- Sits between two metal terminal bushes that face each other on one axis, inside the bore of a ring coil. It keeps them apart and in line.
- Datum: the plane midway between the bushes.
- Bushes: 12 mm stems with a 0.4 mm end chamfer and an M8 thread right through. Each must stop 1 mm from the datum, with no end play.
- Each stem is free for 12.5 mm from its end; a strap begins there.
- Coil bore: 20.2 mm, and the part must not press on the wires.
- Load: 200 N along the axis, from either side. The voltage between the bushes is under 1 V.
- V-0, up to 120 °C, in air of changing humidity; 60,000 a year.

Under a volt stands between the bushes, so insulation is easy and the part is really a spacer. Its web must stay 2 mm thick, because any change there becomes end play. PBT-GF30 V0 takes up far less moisture than nylon and holds that size.

It is a moulded plug, 14 mm long, with a cup 6 mm deep in each end. The cups are 12.2 mm at the floor and open slightly outward for draft, so the stems enter easily and are guided close to their ends. A 200 N push on the stem's end ring, about 48 mm², is roughly 4 MPa on the web.

The outside is 15.6 mm at the wider end and tapers by 0.6 degrees a side. That leaves 2.3 mm to the wires all round and about 1.5 mm of wall round the cups at the thinnest. The corners at the cup floors are rounded 0.4 mm, which the stems' chamfers clear.

The part in FreeCAD (millimetres):

```python
"""Separator. Keeps the two bushes in line and apart.

The origin is at the middle of the wider end and the part runs down to z = -14; the datum plane midway between the bushes is at z = -7.
"""

import math

import FreeCAD as App
import Part
from FreeCAD import Vector

DRAFT = 0.6
PLAY = 0.1
STEM_D = 12
CHAMFER = 0.4
SEPARATOR_D, SEPARATOR_L, SEPARATOR_T = 15.6, 14, 2

cup = (SEPARATOR_L - SEPARATOR_T) / 2
slope = math.tan(math.radians(DRAFT))

separator = Part.makeCone(SEPARATOR_D / 2, SEPARATOR_D / 2 - SEPARATOR_L * slope, SEPARATOR_L,
                          Vector(0, 0, 0), Vector(0, 0, -1))
for floor, depth in (-cup, cup), (cup - SEPARATOR_L, -cup):
    pocket = Part.makeCone(STEM_D / 2 + PLAY, STEM_D / 2 + PLAY + cup * slope, cup,
                           Vector(0, 0, floor), Vector(0, 0, depth))
    separator = separator.cut(pocket)

floor_edges = [e for e in separator.Edges
               if isinstance(e.Curve, Part.Circle)
               and -cup - SEPARATOR_T - 0.01 < e.CenterOfMass.z < -cup + 0.01]
separator = separator.makeFillet(CHAMFER, floor_edges)

result = separator
Part.show(result)
```
